Ten servo leads run down the outside of a robot's rear torso frame and then turn forward under its lower edge to the legs. They move with every step, and the edge is cut sheet metal. We need something between leads and metal, one a year.

Heights are from the hip horns; the frame's lower edge is at 5 mm. The leads lie in two stacks side by side, about 7 mm wide together, each five ribbons deep at 1.12 mm a ribbon.

A rigid clamp, from height 5.5 to 12.5, presses them on the frame. Its groove is 8.4 mm wide and 7.2 mm deep, measured from the frame's face, and your part shares that groove with the leads. The leads must not slip, nor be crushed. Below the frame they sway sideways as the hips turn.

What the leads need is a soft bed in the clamp and a soft lip at the edge, and one flat T of rubber gives both. It is laser-cut from 2 mm self-adhesive sheet, so it stays in place while the leads are laid.

The stem is 8 mm wide, which fits the 8.4 mm groove, and runs up to height 15, past the clamp's top. Five ribbons are 5.6 mm deep; with 2 mm of rubber that makes 7.6 mm in a 7.2 mm groove. The 0.4 mm of squeeze grips the leads, and the rubber yields before their insulation does.

Below the frame's edge the part widens to a 20 mm flap that hangs 4.5 mm past the metal. The leads bend over rubber there, also when they sway to the side.

The part in CadQuery (millimetres):

```python
"""Lead guard. It beds the leg leads in their clamp, and its flap keeps them off the rear frame's foot; y is the height"""

import cadquery as cq

REAR_FOOT = (36, 5)
GUARD_T, GUARD_STEM, GUARD_FLAP = 2, (8, 15), (20, 4.5)  # rubber under them: width and top of its stem; width and height of its flap past the frame's foot

foot = REAR_FOOT[1]
stem = (
    cq.Workplane("XY", origin=(0, foot, 0))
    .box(GUARD_STEM[0], GUARD_STEM[1] - foot, GUARD_T, centered=(True, False, False))
)
flap = (
    cq.Workplane("XY", origin=(0, foot - GUARD_FLAP[1], 0))
    .box(*GUARD_FLAP, GUARD_T, centered=(True, False, False))
)

guard = (
    flap.union(stem)
    .edges("|Z").edges(">>X[1] or <<X[1]").edges("<Y").fillet(0.5)  # stem to flap
    .edges("|Z").edges(">X or <X").fillet(1.5)  # flap's corners
    .edges("|Z").edges(">Y").fillet(1)  # top of the stem
)

result = guard
```
